Please design the piece that ties the two side rails of a small belt conveyor together. The rails' inner faces are 110 mm apart, and the rails are 20 mm high. At mid-height each rail has a counterbored hole, through which an M5 screw reaches 12 mm past the inner face.

The belt's bed lies on top, its underside level with the rails' upper faces. At some of the places M3 screws come down through it, 35 mm either side of the middle, and reach 5 mm below its underside. The returning belt runs 23 mm below the bed.

Two of these pieces flank a post on the rear rail. A 100 N pull at the post's top puts 31 N m into that rail, which the two must share. The bed carries 40 N. It works in a dry shop. There are five in a conveyor, so 150 a year.

Everything here suits a length of slotted 20 x 20 profile in 6063. It is as high as the rails, so the bed lies flat across all of them, and it stays 3 mm above the returning belt. Its upper slot takes nuts for the bed's M3 screws wherever they fall, so no holes are needed and all five pieces are the same.

The piece is sawn square to 110 mm, because its ends set the rails' distance and keep them parallel. The profile's 4.2 mm core is tapped M5 at both ends, 15 mm deep for 12 mm of screw.

Beside the post each piece takes 15.5 N m. Over the 10 mm from screw to edge that is 1,550 N in the end screw, which a tightened M5 holds. The profile itself sees about 21 MPa.

The part in FreeCAD (millimetres):

```python
"""Cross member, drawn standing on end: z runs along it, from one rail's inner face to the other's."""

import FreeCAD as App
import Part
from FreeCAD import Vector

Z = Vector(0, 0, 1)
PROFILE, PROFILE_R, CORE_D = 20, 1.5, 4.2
SLOT_W, LIP, CAVITY_W, CAVITY_DEEP, FLOOR_W, SLOT_DEEP = 6.2, 1.8, 11, 3.4, 5.6, 6.1
HALF = PROFILE / 2
END_THREAD = 15
RAIL_Y = 65
CROSS_L = 2 * (RAIL_Y - HALF)


def bore(shape, start, along, d, depth):
    return shape.cut(Part.makeCylinder(d / 2, depth, start, along))


def profile_bar(length):
    slot = [(SLOT_W, 0), (SLOT_W, LIP), (CAVITY_W, LIP), (CAVITY_W, CAVITY_DEEP), (FLOOR_W, SLOT_DEEP)]
    bar = Part.makeBox(PROFILE, PROFILE, length, Vector(-HALF, -HALF, 0))
    corners = [e for e in bar.Edges if abs(e.CenterOfMass.z - length / 2) < 1e-6]
    bar = bar.makeFillet(PROFILE_R, corners)

    points = [Vector(HALF - deep, w / 2, 0) for w, deep in slot]
    points += [Vector(HALF - deep, -w / 2, 0) for w, deep in reversed(slot)]
    groove = Part.Face(Part.makePolygon(points + points[:1])).extrude(Z * length)
    for i in range(4):
        bar = bar.cut(groove.rotated(Vector(0, 0, 0), Z, 90 * i))
    return bore(bar, Vector(0, 0, 0), Z, CORE_D, length)


length = CROSS_L
tapped_ends = 2

profile = profile_bar(length)
for z, way in [(0, Z), (length, -Z)][:tapped_ends]:
    profile = bore(profile, Vector(0, 0, z), way, 5, END_THREAD)

result = profile.removeSplitter()
Part.show(result)
```
